- Railing along the front of a toy villa's roof terrace, pressed in by a child.
- Datum: the porch's front left corner, on the terrace floor's top; x right, y back, z up, in mm.
- Floor: 2 thick, slots 9.7 x 1.9 at x 10, 43, 76, y 3. Below it, the porch wall fills y 0–2.
- Side railing: 2 thick, at x 0–2; notch 5.7 high, open to the front, at y 2–4, z 9.
- Entrance roof at the right: its upper face rises from the floor at x 102.6, at 50° to the horizontal. A tab stands 1.5 off that face, at y 0–2, about 12 above the floor.
- Load: a finger pushing the railing outward.
- Ships flat, no glue, dry rooms; 100,000 a year.

A straight strip of 2 mm foam board, 17 mm high, does this job without a fold. A steel-rule die cuts it together with its five openings, each 6 x 5.5 mm.

Three tabs, 10 mm wide and 4.5 mm long, go through the floor and reach 2.5 mm below it, close behind the porch wall.

Tabs alone would let the ends lean, so each end needs its own support. At the left a 6 mm wide, 3 mm long tab goes through the side railing. The open notch in the brief lines the end up but doesn't stop it from tipping outward: it has no board in front of the tab, and only a 0.3 mm pinch holds it. So the side railing's designer is asked to make it a closed slot, 5.7 mm high and 1.9 mm wide, and to carry the side railing 4 mm further forward, to y -2. The 4 mm of board in front of the tab then stops the end from tipping outward. The tab is drawn for that slot and reaches 1 mm past it; it goes in from the right, before both railings are pressed into the floor. At the right the end is cut at 50° and lies on the entrance roof. There the roof's standing tab is in front of the strip and stops it from tipping outward.

The part in OpenSCAD (millimetres):

```openscad
/*
Front railing. Its right end lies on the entrance roof, behind the roof's standing tab, which keeps it from tipping outward.

The origin lies 2 mm behind the brief's datum: y 0 here is the strip's front face, at y 2 there. x and z are the same.
*/

$fn = 96;

EPS = 0.01;
T = 2;
TAB = 10;
STUB = T + 1;
PROUD = T + 2.5;
// corners of tabs; the least for a tab; of openings, and half of it for the right end's tip
LEAD_R = 1.5;
FLUSH_R = 0.5;
EDGE_R = 1;
STOREY = 53;
DECK_TOP = STOREY + T;
PITCH = 50;
FRONT_PITCH = 33;
FRONT_BAYS = [for (k = [0:2]) 26.5 + k * FRONT_PITCH];
PIERCING = [6, 5.5];
ENTRANCE_X = 124.5;
ENTRANCE_APEX = 78;
RAIL_H = 17;
RAIL_HOLE_Z = 9;
RAIL_PITCH = 20.5;
RAIL_TAB = 6;
FRONT_HOLE = 9.5;
FRONT_RAIL_FEET = [for (x = FRONT_BAYS) x - FRONT_PITCH / 2];
LEFT = 90;
DOWN = 180;

toe = ENTRANCE_X - (ENTRANCE_APEX + T / cos(PITCH) - DECK_TOP) / tan(PITCH);

// Tab rooted at the place; its lead-in corners lie beyond the slot if it stands out.
module tab(place, way, length, width = TAB) {
    r = min(LEAD_R, max(FLUSH_R, length - T));
    translate(place)
        rotate(way)
            hull() {
                translate([-width / 2, -EPS])
                    square([width, EPS]);
                for (side = [-1, 1])
                    translate([side * (width / 2 - r), length - r])
                        circle(r);
            }
}

module piercing() {
    offset(r = EDGE_R)
        square(PIERCING - 2 * [EDGE_R, EDGE_R], center = true);
}

module strip() {
    r = EDGE_R / 2;
    hull() {
        polygon([[T, 0], [toe, 0], [T, RAIL_H]]);
        translate([toe + RAIL_H / tan(PITCH) - r / tan(PITCH / 2), RAIL_H - r])
            circle(r);
    }
}

module railing() {
    translate([0, T, 0])
        rotate([90, 0, 0])
            linear_extrude(T) {
                difference() {
                    strip();
                    for (k = [0:4])
                        translate([FRONT_HOLE + k * RAIL_PITCH, RAIL_HOLE_Z])
                            piercing();
                }
                for (x = FRONT_RAIL_FEET)
                    tab([x, 0], DOWN, PROUD);
                tab([T, RAIL_HOLE_Z], LEFT, STUB, RAIL_TAB); // for a closed slot in the side railing
            }
}

railing();
```
